The hub joins the blade disc of a robotic mower to its motor shaft, at 2,300 rpm and up to 0.4 N m in either direction, in wet clippings. A lost blade adds a turning side pull of 15 N. Heights count from the inner ring of a bearing below, 12.5 mm across at its shoulder, which a centre screw presses up against the hub. The shaft is 10 mm thick, 9 mm over its flat, from a shoulder at 21 mm down to 0.2 mm. The disc's upper face lies at 10.5 mm; it has a 14.2 mm centre hole and three holes for M4 screws at 17 mm radius, put in from below. A fixed guard begins at 24.5 mm, and the heads of its screws, on a 40 mm circle, at 22.3 mm. Yearly need: 40,000.

The hub has to run true and hold threads, which a plastic disc on a narrow shaft does poorly. At 40,000 a year die-casting gives the shape. Only the bore and threads are then cut.

Its length of 21 mm is 0.2 mm more than that of the shaft's 10 mm part, so the centre screw clamps it between bearing and shoulder. The bore is 10.05 mm with a broached flat. At 0.4 N m the flat's edge, 3 mm from its middle, takes at most 133 N, spread along the hub.

A spigot of 14 mm centres the disc with 0.2 mm of play. The flange above it, 45 mm wide and 3 mm thick, bears on the disc's upper face. Three bosses on the flange, 8 mm at their tips, lengthen the M4 threads to 10.5 mm. They end at 21 mm, which leaves 1.3 mm to the guard's screw heads.

The part in FreeCAD (millimetres):

```python
"""Disc hub. The top of the bearing's inner ring, from which the brief counts heights, is at z = 1."""

import math
import FreeCAD as App
import Part
from FreeCAD import Vector

WALL = 3.5  # thickness of the blade disc
DISC_SEAT = 8
DISC_SCREW = 17
BLADES = 3


def tan(degrees):
    return math.tan(math.radians(degrees))


def turned(profile):
    """The profile (radius, z), turned about Z."""
    points = [Vector(r, 0, z) for r, z in profile]
    face = Part.Face(Part.makePolygon([*points, points[0]]))
    return face.revolve(Vector(0, 0, 0), Vector(0, 0, 1), 360)


def round_about(shape, count, first=0):
    return [shape.rotated(Vector(0, 0, 0), Vector(0, 0, 1), first + 360 * k / count) for k in range(count)]


def flatted(d, flat, z0, z1):
    """A shaft or its bore with one flat, facing +x."""
    shaft = Part.makeCylinder(d / 2, z1 - z0, Vector(0, 0, z0))
    return shaft.cut(Part.makeBox(d, 2 * d, z1 - z0, Vector(flat - d / 2, -d, z0)))


HUB_TOP, HUB_BORE = 22, 10.05


def disc_hub_blank():
    seat = DISC_SEAT + WALL
    blank = turned([(0, 1), (6.5, 1), (7, seat), (22.5, seat), (22.5, seat + 2.4), (22, seat + 3), (9, seat + 3), (8.2, seat + 3.8), (7.8, HUB_TOP), (0, HUB_TOP)])
    long = HUB_TOP - (seat + 1)
    boss = Part.makeCone(4 + long * tan(3), 4, long, Vector(DISC_SCREW, 0, seat + 1))
    return blank.multiFuse(round_about(boss, BLADES, 60)).removeSplitter()


screw_hole = Part.makeCylinder(2, HUB_TOP, Vector(DISC_SCREW, 0, 0))

hub = disc_hub_blank()
hub = hub.cut(flatted(HUB_BORE, HUB_BORE - 1, 0, HUB_TOP))
for hole in round_about(screw_hole, BLADES, 60):
    hub = hub.cut(hole)

result = hub.removeSplitter()
Part.show(result)
```
